Background: a toy robot's frame turns square corners, and at two of them a ball-catching arm hangs from the corner piece.

Origin at the corner hole; legs run along +x and +y; all holes 4.9 mm, those along z counterbored 6 mm by 0.8 mm.
- Pin holes along z at (0, 0), (16, 0) and (0, 16) mm.
- A beam along x lies with its middle at y = -8 mm, held at x = 0 and 16 mm. Another along y lies at x = -8 mm, held at y = 0 and 16 mm. Both are 7.8 mm thick.
- A kit pin must pass through each leg in its plane, 8 mm from the corner, and its 5.8 mm collar must find room on the inner side. Its lip needs a counterbore 6 mm by 0.7 mm on the outer side.
- At the two arms, the pin through the leg along x carries the arm's beam, which crosses at y = -8 mm in place of the beam along x.
- The arm's tip bears 6 N, 56 mm out from the beam that holds the piece.
- Snapped by hand; 400,000 a year.

Two beams at a right angle have to be held from their inner sides, so four snap stubs grow out of the outer faces, two a leg. The 6 N at 56 mm tip the piece on a pair of stubs 16 mm apart: 6 x 56 / 16 = 21 N of pull on one. I expect a lip to hold up to 45 N before it draws, which is still to be tested.

Nylon suits the bending lips, and injection moulding forms the lot. The mould opens along z; two slides, one from each outer side, core the stubs and the hole between them. No slide comes from inside the corner, so the collar's seat there can't be a round counterbore. I make it a notch 6.1 mm wide that runs across the whole thickness, which the mould's halves can form. The slide's core just reaches into it, and the hole is open right through.

The legs are 7.6 x 7.8 mm beams, pocketed between the holes.

The model, in CadQuery:

```python
"""Corner connector."""

from math import radians, sqrt, tan
import cadquery as cq

PITCH = 8
DRAFT, CORE_DRAFT = 0.6, 1
BEAM_W, BEAM_T = 7.6, 7.8
HOLE_D, SINK_D, SINK_DEPTH = 4.9, 6.0, 0.8      # the counterbore leaves a wall that fills
POCKET_W, POCKET_WAIST, POCKET_R, POCKET_DEPTH = 5.2, 2.4, 4.0, 2.4
PIN_D = 4.8
PIN_BORE = 3.1
COLLAR_D = 5.8
LIP_D, LIP_L, LIP_BACK, LIP_LEAD = 5.7, 0.9, 0.25, 0.5  # a lip is ramped both ways: about 25 N puts a pin in, and up to 45 N draws it
SLIT_W, SLIT_L, BAND, BAND_L = 1.4, 6.6, 0.08, 1.2      # the friction band stands so far off the shank
END_PLAY = 0.1
LEAN, CORE_LEAN = [tan(radians(angle)) for angle in (DRAFT, CORE_DRAFT)]


def turn_z(body, angle):
    return body.rotate((0, 0, 0), (0, 0, 1), angle)


def pin_hole():
    """The kit's pin hole through one beam, counterbored at both ends."""
    land, out = BEAM_T / 2 - SINK_DEPTH, BEAM_T / 2 + END_PLAY
    half = [(HOLE_D / 2 + land * CORE_LEAN, land), (SINK_D / 2 - SINK_DEPTH * CORE_LEAN, land), (SINK_D / 2, out), (0, out)]
    profile = [(r, -z) for r, z in half[::-1]] + [(HOLE_D / 2, 0)] + half
    return cq.Workplane("XZ").polyline(profile).close().revolve(360, (0, 0, 0), (0, 1, 0))


def bar():
    """The rounded blank of a beam between two hole centres."""
    return (
        cq.Workplane("XY")
        .center(PITCH, 0)
        .slot2D(2 * PITCH + BEAM_W, BEAM_W)
        .extrude(BEAM_T / 2, taper=DRAFT)
        .mirror("XY", union=True)
    )


def pockets():
    """The four pockets that core a beam out between two holes."""
    inner, outer = POCKET_WAIST / 2, POCKET_W / 2
    near, middle, far = [
        (PITCH / 2 - sqrt(POCKET_R**2 - y**2), y) for y in (inner, (inner + outer) / 2, outer)
    ]
    floor = BEAM_T / 2 - POCKET_DEPTH
    return (
        cq.Workplane("XY", origin=(0, 0, floor))
        .moveTo(-near[0], inner)
        .lineTo(*near)
        .threePointArc(middle, far)
        .lineTo(-far[0], outer)
        .threePointArc((-middle[0], middle[1]), (-near[0], inner))
        .close()
        .extrude(BEAM_T - floor)
        .mirror("XZ", union=True)
        .mirror("XY", union=True)
    )


def pin_end(length, root, floor):
    """One end of a pin, along x from the middle of its collar: a tube with a friction band and a lip on its slit tip."""
    r, lip, tip = PIN_D / 2, LIP_D / 2, length - END_PLAY

    def bore(x):
        return PIN_BORE / 2 + (x - (length + floor) / 2) * LEAN

    profile = [(root, 0), (root, COLLAR_D / 2), (SINK_DEPTH, COLLAR_D / 2), (SINK_DEPTH, r)]
    profile += [(PITCH / 2 + at * BAND_L, r + up) for up, at in ((0, -1), (BAND, -0.5), (BAND, 0.5), (0, 1))]
    profile += [(length - LIP_L, r), (length - LIP_L + LIP_BACK, lip), (tip - LIP_LEAD, lip), (tip, r - BAND)]
    profile += [(tip, bore(tip)), (floor, bore(floor)), (floor, 0)]
    pin = cq.Workplane("XY").polyline(profile).close().revolve(360, (0, 0, 0), (1, 0, 0))

    # What cuts a lip to two crescents: with its legs closed, it is as round as the hole.
    lip_trim = (
        cq.Workplane("YZ", origin=(length - LIP_L, 0, 0))
        .circle(LIP_D)
        .slot2D(LIP_D + END_PLAY, HOLE_D)
        .extrude(LIP_L + SINK_DEPTH)
    )
    slit = (
        cq.Workplane("XY", origin=(length, 0, 0))
        .slot2D(2 * SLIT_L, SLIT_W)
        .extrude(COLLAR_D, both=True)
    )
    return pin.cut(lip_trim).cut(slit)


CORNER_PINS = [((x, -PITCH / 2), -90) for x in (0, 2 * PITCH)] + [((-PITCH / 2, y), 180) for y in (0, 2 * PITCH)]
STUB_ROOT, STUB_FLOOR, CONNECTOR_WINDOW = -1.4, 0.2, (1.6, 2.4)


def connector(holes, stubs):
    beam = bar()
    window = cq.Workplane("XY", origin=(PITCH, 0, 0)).box(*CONNECTOR_WINDOW, PITCH)
    pocket = pockets()
    cores = window.union(pocket.translate((PITCH / 2, 0, 0))).union(pocket.translate((3 * PITCH / 2, 0, 0)))
    body = beam.cut(cores)
    body = body.union(turn_z(beam, 90)).cut(turn_z(cores, 90))

    stub = pin_end(PITCH, STUB_ROOT, STUB_FLOOR)
    for (x, y), turn in stubs:
        body = body.union(turn_z(stub, turn).translate((x, y, 0)))
    hole = pin_hole()
    for x, y in holes:
        body = body.cut(hole.translate((x, y, 0)))
    return body


def corner_hole():
    """The hole between two pins of the corner connector, cored from their side, along x."""
    land, tip = BEAM_T / 2 - SINK_DEPTH, LIP_L / 2 - PITCH / 2
    profile = [
        (tip, 0),
        (tip, HOLE_D / 2 + tip * LEAN),
        (land, HOLE_D / 2 + land * LEAN),
        (land, SINK_D / 2),
        (PITCH / 2, SINK_D / 2),
        (PITCH / 2, 0),
    ]
    return cq.Workplane("XY").polyline(profile).close().revolve(360, (0, 0, 0), (1, 0, 0))


# a notch takes the collar of a pin
notch = (
    cq.Workplane("XY", origin=(0, 0, -PITCH / 2))
    .rect(SINK_D + END_PLAY, 2 * LIP_L)
    .extrude(PITCH / 2, taper=DRAFT)
    .mirror("XY", union=True)
)

result = connector([(0, 0), (2 * PITCH, 0), (0, 2 * PITCH)], CORNER_PINS)
for turn, middle, seat in (
    (-90, (PITCH, 0, 0), (PITCH, PITCH / 2, 0)),
    (180, (0, PITCH, 0), (PITCH / 2, PITCH, 0)),
):
    result = result.cut(turn_z(corner_hole(), turn).translate(middle))
    result = result.cut(turn_z(notch, turn + 90).translate(seat))
```
